Please design the driven pulley for a robot's shoulder reducer. It has 48 teeth of 5 mm pitch, round 5M profile, and runs at up to 2,500 rpm with 13.9 N m at the peak.

All heights count from the end face of the reducer's hollow shaft, positive away from the reducer. The shaft is Ø62 outside and Ø46 inside, with six M4 threads 12 deep on Ø54. It stands 3 mm out of a Ø100 hole, and its outside is free for 14 mm back from the end. The belt, 20 wide, runs from 8 to 28. It is dropped on from the reducer's side before the pulley is fitted. On the far side a separate ring, bore 67.2 and 1 thick, must be held to keep the belt on. A fixed Ø34 tube passes through the middle.

Indoors, beside a greased unit. Yearly need: 300.

Toothed bar in 6061-T6 already has the 5M grooves, so the pulley only needs turning and drilling. At 300 a year that avoids cutting teeth.

The teeth run from 7 to 29, 1 mm beyond the belt on each side. A Ø69 hub reaches back 4 mm over the shaft and centres on its Ø62 outside. The hub is smaller than the teeth, so the belt slips over it. A 12 mm web bears on the shaft's end, and M4 × 20 screws engage by 8 mm. At the peak they share 13.9/0.027 = 515 N.

A Ø63 pocket sinks the screw heads and removes weight, and leaves 4 mm of metal under the grooves. The Ø46 bore clears the fixed tube by 6 mm all round. At the far end a Ø67 seat, 3 mm long, takes the ring, and its edge is rolled over to hold it.

CAD program (build123d, mm):

```python
"""Shoulder pulley."""

import functools
import math
from collections import namedtuple
from build123d import *

LEAD_IN = 0.5
CLEARANCE = {3: 3.4, 4: 4.5, 5: 5.5, 6: 6.6, 8: 9, 16: 18}


def ring(radius, count, start=0, centre=(0, 0)):
    """Places at even steps round a circle."""
    turns = [math.radians(start + 360 * k / count) for k in range(count)]
    return [(centre[0] + radius * math.cos(t), centre[1] + radius * math.sin(t)) for t in turns]


Tooth = namedtuple("Tooth", "name pitch pitch_line back depth root_r tip_r rim")
TOOTH_5M = Tooth("5M", 5, 0.57, 1.6, 2.16, 1.56, 0.48, 2.5)
GROOVE_FLARE = 7
Belt = namedtuple("Belt", "tooth length width driven driver")
SHOULDER_BELT = Belt(TOOTH_5M, 350, 20, 48, 30)
BELT_PLAY = 2  # a pulley is this much wider than its belt


def tip_radius(tooth, teeth):
    return teeth * tooth.pitch / (2 * math.pi) - tooth.pitch_line


Reducer = namedtuple("Reducer", "outer inner height ring teeth bore shaft pilot inner_pcd outer_pcd screw shaft_pcd shaft_screw")
SHOULDER_UNIT = Reducer(170, 140, 51, 30, 103, 46, 62, 100, 122, 158, 6, 54, 4)
LARGE_FLANGE = (67, 81)
PULLEY_FLANGE_T = 1
FLANGE_SEAT_L = 3
FLANGE_BEAD = 0.5
Pulley = namedtuple("Pulley", "belt start pilot pilot_depth hub bore web pocket pcd screw flange hanging")
SHOULDER_PULLEY = Pulley(SHOULDER_BELT, 7, SHOULDER_UNIT.shaft, 4, 69, SHOULDER_UNIT.bore, 12, 63, SHOULDER_UNIT.shaft_pcd, SHOULDER_UNIT.shaft_screw, LARGE_FLANGE, True)
PULLEY_SCREWS = 6
HIGH = (Align.CENTER, Align.CENTER, Align.MAX)


def outline(corners, plane=Plane.XY):
    """A polygon; a corner (u, v, radius) is rounded."""
    with BuildSketch(plane) as sketch:
        area = sum(a[0] * b[1] - a[1] * b[0] for a, b in zip(corners, [*corners[1:], corners[0]]))
        Polygon(*[c[:2] for c in (corners if area > 0 else corners[::-1])], align=None)
        for u, v, *radius in corners:
            if radius:
                fillet(sketch.vertices().sort_by_distance((u, v, 0))[0], radius[0])
    return sketch.sketch


def section(corners):
    """Half a section (r, z), to be revolved about z."""
    return outline(corners, Plane.XZ)


def teardrop(x0, r0, x1, r1):
    """Two circles on the x axis and the lines that touch both."""
    sin = (r0 - r1) / (x1 - x0)
    cos = math.sqrt(1 - sin**2)
    a, b = (x0 + r0 * sin, r0 * cos), (x1 + r1 * sin, r1 * cos)
    with BuildSketch() as sketch:
        with BuildLine():
            ThreePointArc(a, (x0 - r0, 0), (a[0], -a[1]))
            Line((a[0], -a[1]), (b[0], -b[1]))
            ThreePointArc((b[0], -b[1]), (x1 + r1, 0), b)
            Line(b, a)
        make_face()
    return sketch.sketch


def up(z, x=0, y=0):
    return Plane((x, y, z))


def down(z, x=0, y=0):
    return Plane((x, y, z), x_dir=(1, 0, 0), z_dir=(0, 0, -1))


def turned(corners, x=0):
    with BuildPart() as part:
        revolve(section(corners), Axis.Z)
    return Pos(x, 0, 0) * part.part


def sink(plane, places, corners):
    """Cuts a round hole with this half section at each place on a face."""
    tool = turned(corners)
    add([plane.location * Pos(*place) * tool for place in places], mode=Mode.SUBTRACT)


def drill(plane, places, d, depth, mouth=0, above=0):
    """Plain holes or counterbores with a flat end."""
    r = d / 2
    top = [(0, above), (r + mouth, above)] if above else [(0, 0)]
    rim = [(r + mouth, 0), (r, -mouth)] if mouth else [] if above else [(r, 0)]
    sink(plane, places, [*top, *rim, (r, -depth), (0, -depth)])


@functools.cache
def toothed(tooth, teeth):
    """The section of a pulley: each groove has a round root, flared flanks and rounded tips."""
    tip, flare = tip_radius(tooth, teeth), tooth.depth * math.sin(math.radians(GROOVE_FLARE))
    groove = teardrop(0, tooth.root_r, tooth.depth, tooth.root_r + flare)
    with BuildSketch() as plan:
        Circle(tip)
        with PolarLocations(tip - tooth.depth + tooth.root_r, teeth):
            add(groove, mode=Mode.SUBTRACT)
        fillet([v for v in plan.vertices() if math.hypot(v.X, v.Y) > tip - 0.01], tooth.tip_r)
    return plan.sketch


def pulley_ends(p):
    """Where a driven pulley's teeth end, and where the pulley does."""
    end = p.start + p.belt.width + BELT_PLAY
    return end, end + FLANGE_SEAT_L * p.hanging


def flange_face(p):
    """The end face of a driven pulley's teeth on which its separate ring sits."""
    return up(pulley_ends(p)[0]) if p.hanging else down(p.start)


p = SHOULDER_PULLEY
staked = True

(end, top), seat, centre = pulley_ends(p), p.flange[0] / 2, [(0, 0)]
lip = [(seat, PULLEY_FLANGE_T), (seat + FLANGE_BEAD, PULLEY_FLANGE_T), (seat - FLANGE_BEAD, FLANGE_SEAT_L)] if staked else [(seat, FLANGE_SEAT_L)]
with BuildPart() as part:
    extrude(up(p.start) * toothed(p.belt.tooth, p.belt.driven), end - p.start, dir=(0, 0, 1))
    if p.hub:
        with Locations((0, 0, p.start)):
            Cylinder(p.hub / 2, p.start + p.pilot_depth, align=HIGH)
    add(flange_face(p).location * turned([(0, 0), (seat, 0), *lip, (0, FLANGE_SEAT_L)]))
    drill(down(-p.pilot_depth), centre, p.pilot, p.pilot_depth, LEAD_IN)
    if p.pocket:
        drill(up(top), centre, p.pocket, top - p.web)
    drill(up(p.web), centre, p.bore, p.web)
    drill(up(p.web), ring(p.pcd / 2, PULLEY_SCREWS), CLEARANCE[p.screw], p.web)

result = part.part
```
